This is the beam under a wheelchair's arm pad; it also carries the control pod. Datum: its rear end, on the middle line, on the post's flat top.

- Post top: 4 to 192 ahead, 36 wide. M5 screws at 15 and 182 come up into a loose steel bar, 12 × 5, inside the beam. Loosened, the beam must shift at least 14 to either side.
- A 4.5 mm lead comes up at 48, through the post and a slot in that bar, and doesn't shift. It needs room for slack.
- Pod: hangs on a 20 × 12 bar, underside 5 up, rear end at 196. M6 screws at 203 and 221 clamp it from below; it slides 30 forward. The pod's rear face is at 264.5.
- Pad: 50 wide, parting 31 up; its tabs take side screws at 100 and 254, 19 up, 20.8 from the middle.
- Load: 750 N down at 391, pod out.
- Outdoors. 6,000 a year.

Screws from below, a lead inside and a pad on top all ask for an open trough. It is die-cast in A380 and powder-coated: 264 mm long, 50 wide and 31 high, with 2.5 mm sides and a 3 mm floor.

Cross slots 5.5 mm wide let the M5 screws move sideways, and an 8 mm slot does the same for the lead. One long slot, 6.5 mm wide, serves both M6 screws of the pod's bar. The floor is 5 mm thick under that bar, and three pairs of short ribs tie this bed to the sides.

Where the post ends, the load gives 750 × (391 - 192) = 149 N m. The worst section is just behind, at the front cross slot, which cuts away most of the floor. With the rear screw holding the beam down, 149 × 167 / 177 = 141 N m is left there on about 900 mm³, or 157 MPa. A380 yields near 160, so there is no margin, and it needs a test.

The sides thicken locally where the pad's tabs bear. Only the four side holes are drilled; the slots are cast. Straight sides would drag on the die, so the slots have 1° of draft and open upward from the widths above, by 0.1 mm through the 3 mm floor and 0.2 mm through the 5 mm bed.

CAD program (build123d, mm):

```python
"""Arm beam."""

import functools
import math
from collections import namedtuple
from build123d import *

def eye(at, r):
    """In an outline: a round lug about a point. The other entries are corners: x, y, radius."""
    return at[0], at[1], r, "eye"


def box(x0, x1, y0, y1, r, r_end=None):
    return [(x0, y0, r), (x1, y0, r_end or r), (x1, y1, r_end or r), (x0, y1, r)]


def slot(a, b, width):
    return [eye(a, width / 2), eye(b, width / 2)]


DRAFT = 1.5
WALL = 3
RIB = 3
SKIN = 2.5  # sides and ends
ARM_SHIFT = 15
POD_TRAVEL = 30
CLAMPS = (15, 182)
ARM_LEAD = 48
ARM_HALF = 25
ARM_SEAM = 31
BEAM_U, CONTROL_U, LAMP_U = (0, 264), (264.5, 430), (264.5, 344)
TABS = {BEAM_U: (100, 254), CONTROL_U: (298, 403), LAMP_U: (286, 316)}  # side screws that hold pad and lids
TAB_Z = 19
BAR_START = 196
BAR_WIDE = 20
BAR_Z = 5
BAR_CLAMPS = (203, 221)
SLOT_WIDE = 5.5
BAR_SLOT = 6.5
BED_RIBS = (215, 235, 255)
BAR_END = {CONTROL_U: 368, LAMP_U: 297}
GROMMET_U, GROMMET_T, GROMMET_HALF = 265, 3, 13  # it shuts the control pod's rear wall round bar and lead
CUT = Mode.SUBTRACT
LEAD = 0.5
REAM_PAST = 1  # drill and reamer run this far past a reamed hole's depth
PITCH = {3: 0.5, 4: 0.7, 5: 0.8, 6: 1, 8: 1.25, 10: 1.5, 12: 1.75}  # ISO metric coarse
Bore = namedtuple("Bore", "at along d depth kind sink", defaults=("drill", 0))  # kind: drill, ream or tap; sink: diameter of the countersink


def outline(points, inset=0.0, z=0.0):
    """A closed wire of lines and tangent arcs through points, anticlockwise, moved in by inset."""
    lines = []
    for a, b in zip(points, points[1:] + points[:1]):
        ra, rb = (p[2] if len(p) > 3 else 0 for p in (a, b))
        span = Vector(b[0] - a[0], b[1] - a[1])
        way = span.normalized().rotate(Axis.Z, -math.degrees(math.asin((rb - ra) / span.length)))
        left = Vector(-way.Y, way.X)
        lines.append((Vector(a[0], a[1], z) + left * (inset - ra), way, left))
    corners = []
    for p, (p0, way0, left0), (p1, way1, left1) in zip(points, lines[-1:] + lines, lines):
        turn = math.atan2(way0.cross(way1).Z, way0.dot(way1))
        if len(p) > 3:
            r, centre = p[2] - inset, Vector(p[0], p[1], z)
            turn = turn % math.tau if r > 0 else -(-turn % math.tau)
        elif not (p[2] or inset):
            r, centre = 0, Vector(p[0], p[1], z)
        else:
            r = math.copysign(max(p[2] - inset * math.copysign(1, turn), 0.4), turn) if p[2] else 0
            centre = p0 + left0 * r + way0 * ((p1 + left1 * r - p0 - left0 * r).dot(left1) / way0.dot(left1))
        corners.append([centre - side * r for side in (left0, left0.rotate(Axis.Z, math.degrees(turn) / 2), left1)])
    edges = []
    for arc, following, (_, way, _) in zip(corners, corners[1:] + corners[:1], lines):
        assert (following[0] - arc[2]).dot(way) > 0, f"radii too large near {arc[2]}"
        if (arc[2] - arc[0]).length > 1e-6:
            edges.append(Edge.make_three_point_arc(*arc))
        edges.append(Edge.make_line(arc[2], following[0]))
    return Wire(edges)


def slab(points, z0, z1, inset=0.0, edge=0.0, draft=DRAFT):
    """The outline drawn from z0 to z1, narrowing by the draft, with the edge at z1 rounded."""
    lean = abs(z1 - z0) * math.tan(math.radians(draft))
    if not draft:
        solid = Solid.extrude(Face(outline(points, inset, z0)), (0, 0, z1 - z0))
    else:
        solid = Solid.make_loft([outline(points, inset, z0), outline(points, inset + lean, z1)], ruled=True)
    return solid.fillet(edge, solid.edges().filter_by_position(Axis.Z, z1 - 0.01, z1 + 0.01)) if edge else solid


def turned(profile, at=(0, 0), angle=360):
    """A profile of (radius, z) or (radius, z, corner radius) turned about the upright through at."""
    wire = outline([(*p, 0)[:3] for p in profile]).moved(Location(Plane.XZ))
    return Solid.revolve(Face(wire), angle, Axis.Z).moved(Pos(*at))


def rib(a, b, z0, z1, thickness=RIB):
    return slab(slot(a, b, thickness), z0, z1, draft=1)


def seat(d, mouth, shoulder, inside=True):
    """What the lathe takes off a cast bore or spigot, with its lead-in."""
    way, side = math.copysign(1, shoulder - mouth), 1 if inside else -1
    r, air = d / 2, d / 2 - 2 * side
    return turned([(air, mouth), (r + LEAD * side, mouth), (r, mouth + LEAD * way), (r, shoulder), (air, shoulder)])


def bore_shape(h):
    """What drill, reamer and tap take away; a thread is drawn at its major diameter."""
    r, lead = h.d / 2, max(h.sink - h.d, 0) / 2
    drill, full = r - PITCH[h.d] / 2 if h.kind == "tap" else r, h.depth + REAM_PAST * (h.kind == "ream")
    end = full + (2.5 * PITCH[h.d] if h.kind == "tap" else 0)
    profile = [(0, 0), (r + lead, 0), *[(r, lead)] * (lead > 0), (r, full), *[(drill, full), (drill, end)] * (end > full), (0, end + 0.6 * drill)]
    return turned(profile).moved(Location(Plane(h.at, z_dir=h.along)))


def drill(bores):
    add([bore_shape(h) for h in bores], mode=CUT)


def arm_slab(span, z0, z1, inset, edge):
    """Beam and pod run on as one shape; each ends flat where it faces the other."""
    rear, front = (span[0], span[1] + 50) if span == BEAM_U else (span[0] - 50, span[1])
    near = (span[0] - 50, span[1]) if span == BEAM_U else (span[0], span[1] + 50)
    whole = slab(box(rear, front, -ARM_HALF, ARM_HALF, 13, 21), z0, z1, inset, edge)
    return whole.intersect(slab(box(*near, -50, 50, 5), z0, z1, inset)).solids()[0]


def bar_notch(span):
    """The pod's bar and lead pass through the facing ends of beam and pod."""
    if span == CONTROL_U:
        return slab(box(span[0] - 3, GROMMET_U + GROMMET_T + 1, -GROMMET_HALF, GROMMET_HALF, 0.5), ARM_SEAM, WALL)
    return slab(box(BEAM_U[1] - 8, BEAM_U[1] + 8, -BAR_WIDE / 2 - 1, BAR_WIDE / 2 + 1, 1), ARM_SEAM, BAR_Z)


TAB_Y = ARM_HALF - (ARM_SEAM - TAB_Z) * math.tan(math.radians(DRAFT))
TAB_FACE = 20.8


def trough(span):
    """The floor is thicker where the pod's bar lies on it."""
    edge = 5 if span == BEAM_U else 12
    beds = [(BAR_START - 2, span[1] + 2)] if span == BEAM_U else [(span[0] - 2, BAR_END[span] + 1)] if span == LAMP_U else [(span[0] - 2, 286), (BAR_END[span] - 20, BAR_END[span] + 5)]
    pads = [slab(box(u - 6, u + 6, *sorted((way * (TAB_FACE - 0.1), way * 30)), 1), 0, ARM_SEAM + 1, draft=0.55) for u in TABS[span] for way in (1, -1)]
    pads += [slab(box(*bed, -30, 30, 1), 0, BAR_Z) for bed in beds]
    with BuildPart() as shell:
        add(arm_slab(span, ARM_SEAM, 0, 0, edge))
        add(arm_slab(span, ARM_SEAM, WALL, SKIN, 1.5 if span == BEAM_U else edge - SKIN).cut(*pads), mode=CUT)
        add(bar_notch(span), mode=CUT)
    return shell.part


def tab_bores(span, d, y):
    return [Bore((u, way * y, TAB_Z), (0, -way, 0), d, 7) for u in TABS[span] for way in (1, -1)]


@functools.cache
def arm_beam_casting():
    with BuildPart() as beam:
        add(trough(BEAM_U))
        add([rib((u, way * (BAR_WIDE / 2 + 2.2)), (u, way * (ARM_HALF - 3.5)), WALL, TAB_Z - 6) for u in BED_RIBS for way in (1, -1)])  # they carry the pod's bar into the walls
        spare = SLOT_WIDE / 2 - 2.6  # leaves each screw 0.1 at its slot's end; sideways, the loose bar meets the beam's sides first
        # the slots are cast: their draft opens them upward
        add([slab(slot((u, spare - ARM_SHIFT), (u, ARM_SHIFT - spare), d), 0, WALL, draft=-1) for u, d in ((CLAMPS[0], SLOT_WIDE), (CLAMPS[1], SLOT_WIDE), (ARM_LEAD, 8))], mode=CUT)
        add(slab(slot((BAR_CLAMPS[0] + spare, 0), (BAR_CLAMPS[1] + POD_TRAVEL - spare, 0), BAR_SLOT), 0, BAR_Z, draft=-1), mode=CUT)
    return beam.part


blank = arm_beam_casting()
bores = tab_bores(BEAM_U, 3.2, TAB_Y + 0.2)
seats = ()

with BuildPart() as piece:
    add(blank)
    if seats:
        add([seat(*s) for s in seats], mode=CUT)
    if bores:
        drill(bores)

result = piece.part
```
